- Flat base of a stretcher with a hinged backrest; 1,500 N, spread. 20 a year.
- Datum: under the backrest's pivot, on the middle line; x toward the feet.
- Frame: 25 mm aluminium tube, welded on top; its line runs through (-695, ±95), (-395, ±235), (765, ±235), (1070, ±95), bends of radius 60.
- Six posts below, M6 at x -295, 145, 795, y ±190.
- Pivot lugs on top: M6 at x -20 and -45, y ±202.5.
- The backrest's gas spring is anchored under the base at x 354. A 50 x 25 tube, 470 long, welded across the underside at x 370 to 420, takes its force out to the frame.
- Two levers under the backrest, 38 across their outer faces, pass through between x -207 and 21.
- With the backrest flat, its release handle lies just above the base: a bar 80 long and 12 thick across the bed, at x -620. Fingers must get round it.
- Carried by hand, hosed down.

The tube frame and posts carry the casualty, and the cross tube takes the gas spring's force, so the base can be thin: 3 mm 5052-H32, laser cut, light to carry and weldable to the tubes.

Its outline runs 6 mm outside the tubes' middle line. The tube, with a radius of 12.5, overhangs that edge by 6.5, but doesn't keep hands off it: the sheet lies under the tube, so carriers' fingers bear on its lower edge. That edge is chamfered 0.5 all round, like the hand hole's; the upper one lies 1.5 mm below the tube, where no finger gets in, and stays square. The sheet comes out 1,777 x 482.

The levers get one opening, 250 x 48, which leaves 5 mm beside each of them.

The release handle would be trapped with the backrest flat, so a 110 x 100 hole lies under it. That gives 15 mm beyond each end of the bar and 44 in front and behind, and still leaves a 31 mm band at the head end. Its corners have a 25 mm radius, and its edges are chamfered 0.5 on both faces, because fingers go there.

Posts and lugs are screwed through 6.6 mm holes.

The model, in CadQuery:

```python
"""Bed. Its underside is z = 0, and the brief's datum, under the backrest's pivot, lies at x = -225."""

import cadquery as cq

EDGE_BREAK = 0.5  # chamfer on the cut edges that a hand meets, where a plate is too large to tumble
CLAMP_T = 12
LITTER_POST_X, LITTER_POST_Y = (-520, -80, 570), 190
BED_BEND = 60
BED_T = 3
BED_LINE = [(-920, 0), (-920, 95), (-620, 235), (540, 235), (845, 95), (845, 0)]
PIVOT_X = -225
BACK_Y = 212
BACK_T = 3
LUG_Y, LUG_SCREW_X = BACK_Y - BACK_T - 0.5 - CLAMP_T / 2, (-20, -45)
LEVER_PIN_L = 40
LEVER_SLOT = (-215, 35)  # in the bed, from the pivot
GRIP_X = -545
HAND_HOLE_X, HAND_HOLE_L, HAND_HOLE_W, HAND_HOLE_R = GRIP_X - 75, 100, 110, 25  # in the bed under that handle, from the pivot


def both_sides(half):
    """Points of one side, followed by their mirror images."""
    return half + [(x, -y) for x, y in reversed(half)]


def shifted(points, t):
    """The line that runs t to the left of an open line."""
    ways = [(cq.Vector(*b) - cq.Vector(*a)).normalized() for a, b in zip(points, points[1:])]
    lefts = [cq.Vector(-w.y, w.x) for w in [ways[0], *ways, ways[-1]]]
    return [
        (cq.Vector(*p) + (a + b) * (t / (1 + a.dot(b)))).toTuple()[:2]
        for p, a, b in zip(points, lefts, lefts[1:])
    ]


def rounded_opening(x, length, width, r):
    """A cutter for a rounded rectangular opening on the centre line."""
    return cq.Workplane("XY").center(x, 0).rect(length, width).extrude(BED_T).edges("|Z").fillet(r)


# The outline, chamfered below, where carriers' fingers bear
edge = shifted(BED_LINE, 6)[1:-1]
bed = (
    cq.Workplane("XY")
    .polyline(both_sides(edge))
    .close()
    .extrude(BED_T)
    .edges("|Z")
    .fillet(BED_BEND + 6)
    .faces("<Z")
    .edges()
    .chamfer(EDGE_BREAK)
)

# For the fingers on the release handle, chamfered on both faces
hand_x = PIVOT_X + HAND_HOLE_X
around_hand_hole = cq.selectors.BoxSelector(
    (hand_x - HAND_HOLE_L / 2 - 1, -HAND_HOLE_W / 2 - 1, -1),
    (hand_x + HAND_HOLE_L / 2 + 1, HAND_HOLE_W / 2 + 1, BED_T + 1),
)
bed = (
    bed.cut(rounded_opening(hand_x, HAND_HOLE_L, HAND_HOLE_W, HAND_HOLE_R))
    .faces("|Z")
    .edges(around_hand_hole)
    .chamfer(EDGE_BREAK)
)

# For the backrest's levers
bed = bed.cut(
    rounded_opening(PIVOT_X + sum(LEVER_SLOT) / 2, LEVER_SLOT[1] - LEVER_SLOT[0], LEVER_PIN_L + 8, 5)
)

# Screw holes for the litter posts and the backrest's lugs
screws = both_sides([(x, LITTER_POST_Y) for x in LITTER_POST_X] + [(PIVOT_X + x, LUG_Y) for x in LUG_SCREW_X])
result = bed.cut(cq.Workplane("XY").pushPoints(screws).circle(6.6 / 2).extrude(BED_T))
```
